We need the work table for a screwdriving robot, two per machine, 600 a year. Customers screw their own fixtures to it and change them often. Dropped M1 screws must not lodge in the top, so keep it unbroken.

The table rides on a saddle. Datum: the saddle's centre, x to the rear along the travel, y across. The saddle offers two flat ears, 100 mm long, from y 59 to 72 on each side. M4 screws come up through them at x ±30, y ±65.5, and stand 5.4 mm proud. At mid travel the screwdriver works over x 16, y 0; screw positions spread 130 mm along x and 140 mm along y around that point.

A feeder shelf at table height stands 108 mm to one side of the centre line. Fixture and work weigh 5 kg, and the screwdriver presses with up to 70 N.

An unbroken top means that everything fastens from below or from an edge. I mill the table from 6061-T6 plate and anodise it grey against wear from fixtures.

It measures 150 x 190 mm, which covers the 130 x 140 mm of screw positions with a margin, and its 95 mm half width stays 13 mm clear of the feeder shelf. Its middle sits 16 mm behind the saddle's, under the screwdriver at mid travel.

The thickness is 10 mm. Across the 118 mm between the ears, 119 N in the middle bends it by FL³/48EI, about 0.005 mm. The four M4 threads are 6.5 mm deep for the 5.4 mm of screw, and their drill points stop about 1 mm under the top.

Fixtures are screwed against the rear edge, into four M5 threads at 30 and 80 mm either side of the middle. At half thickness they keep 2.5 mm of metal above and below.

The part in build123d (millimetres):

```python
"""Table. A plain top, screwed from below. The origin is the middle of its underside, 16 mm behind the saddle's centre; x runs to the rear."""

from build123d import *

PITCH = {3: 0.5, 4: 0.7, 5: 0.8, 6: 1.0, 8: 1.25}
SADDLE_W = 144
SADDLE_EAR = 13
TABLE, TABLE_T, TABLE_SHIFT = (150, 190), 10, 16
TABLE_SCREWS = [(x, y * (SADDLE_W - SADDLE_EAR) / 2) for x in (-30, 30) for y in (-1, 1)]
TABLE_THREAD = 6.5
FIXTURE_HOLES = (-80, -30, 30, 80)
X = Vector(1, 0, 0)
Z = Vector(0, 0, 1)
CUT = Mode.SUBTRACT


def span(size):
    return sorted(size) if isinstance(size, tuple) else (-size / 2, size / 2)


def block(x, y, z, mode=Mode.ADD, r=0, about=Axis.Z):
    """A pad or pocket; each size is a centred width or a (from, to) pair, and r rounds the edges along one axis."""
    spans = [span(s) for s in (x, y, z)]
    with BuildPart() as pad:
        with Locations(tuple((a + b) / 2 for a, b in spans)):
            Box(*(b - a for a, b in spans))
        if r:
            fillet(pad.edges().filter_by(about), r)
    add(pad.part, mode=mode)


def turned(profile, points=((0, 0, 0),), way=Z, mode=Mode.ADD):
    """A revolved feature from (diameter, height) pairs."""
    with BuildPart() as body:
        with BuildSketch(Plane.XZ):
            Polygon(*((d / 2, z) for d, z in profile), align=None)
        revolve(axis=Axis.Z)
    with Locations(*(Plane(p, z_dir=way) for p in points)):
        add(body.part, mode=mode)


def tapped(m, depth, points, way):
    """Blind threads, with the tap drill running 2.5 pitches further."""
    core, floor = round(m - PITCH[m], 1), depth + 2.5 * PITCH[m]
    turned([(0, 0), (m, 0), (m, depth), (core, depth), (core, floor), (0, floor + 0.18 * core)], points, way, CUT)


with BuildPart() as table:
    block(*TABLE, (0, TABLE_T), r=2)
    tapped(4, TABLE_THREAD, [(x - TABLE_SHIFT, y, 0) for x, y in TABLE_SCREWS], Z)
    tapped(5, 10, [(TABLE[0] / 2, y, TABLE_T / 2) for y in FIXTURE_HOLES], -X)  # the work's fixture is screwed against the rear edge

result = table.part
```
